- Makes a drone's hand-folded arm click and stay, both open and folded. Each drone has four arms, so 800,000 rings a year.
- Datum: axis of a fixed ABS post, 4.16 mm across.
- The post has three V flutes, 124 degrees apart. Their roots are 1.75 mm from the axis and their flanks lean 65 degrees from the radius.
- The arm turns 121 degrees in front and 115 behind, between its own stops. In the open arm the flutes' bottoms lie 3.5 to 4.5 degrees past the stop.
- The arm's flat eye lies below. Two pips on it, 1.3 mm apart, from 3.4 to 4.4 mm off the axis, must turn the ring.
- Height between the eye and the shell above: 1.9 mm, or 2.05 with the sprung eye pressed down.
- Wanted torque at the arm: 30 to 55 N mm, including the friction from the wave washer that presses the eye up with about 3 N.
- The ring goes down over the post's end in assembly, and either face may be up.

One piece has to be spring, cam and key, and it slides on ABS without grease. Acetal is springy and slippery enough, and moulding makes the small noses at no extra cost.

The ring is an open C, 1.9 mm high, with a 4.3 mm bore whose back bears on the post. It is thickest there, about 1.2 mm, and thins to 0.9 mm at the noses, because the bending is greatest at the back.

Two round noses of 0.5 mm radius reach in to 1.8 mm from the axis, close to the flutes' roots. They are 124 degrees apart like the flutes, so both drop in together at each end of the travel. With the arm open they stop short of the bottom, and the flanks keep pressing the arm against its stop.

A lug 1.2 mm wide fits between the pips. The noses are chamfered at both ends, so the ring can go on either way up. The torque depends on friction and must be measured on first mouldings.

The model, in CadQuery:

```python
"""Detent ring. A C-spring, thickest at its back, which bears on the post; its two noses click into the flutes"""

from math import cos, radians, sin
import cadquery as cq

LEAD_IN = 0.3
POST_D = 4.2
RING_T = 1.9
RING_BORE = 4.3
RING_R = 3.15
RING_OFFSET = 0.2
RING_NOSE = 0.5
RING_REACH = 1.8
FLUTE_PITCH = 124


def polar(centre, r, angle):
    return (centre[0] + r * cos(radians(angle)), centre[1] + r * sin(radians(angle)))


opening = 180 - FLUTE_PITCH / 2
noses = [polar((0, 0), RING_REACH + RING_NOSE, s * opening) for s in (1, -1)]

ring = (
    cq.Workplane("XY")
    .moveTo(RING_OFFSET, 0)
    .circle(RING_R)
    .moveTo((POST_D - RING_BORE) / 2 + 0.02, 0)
    .circle(RING_BORE / 2)
    .extrude(RING_T)
)
mouth = (
    cq.Workplane("XY")
    .polyline([(0, 0), polar((0, 0), 8, opening + 15), polar((0, 0), 8, -opening - 15)])
    .close()
    .extrude(RING_T)
)
tab = cq.Workplane("XY").moveTo(3.6, 0).rect(1.6, 1.2).extrude(RING_T)
bosses = (
    cq.Workplane("XY")
    .pushPoints(noses)
    .circle(RING_NOSE)
    .extrude(RING_T)
    .faces("<Z or >Z")
    .edges()
    .chamfer(LEAD_IN)  # lead-ins, either way up
)

result = ring.cut(mouth).union(tab).union(bosses)
```
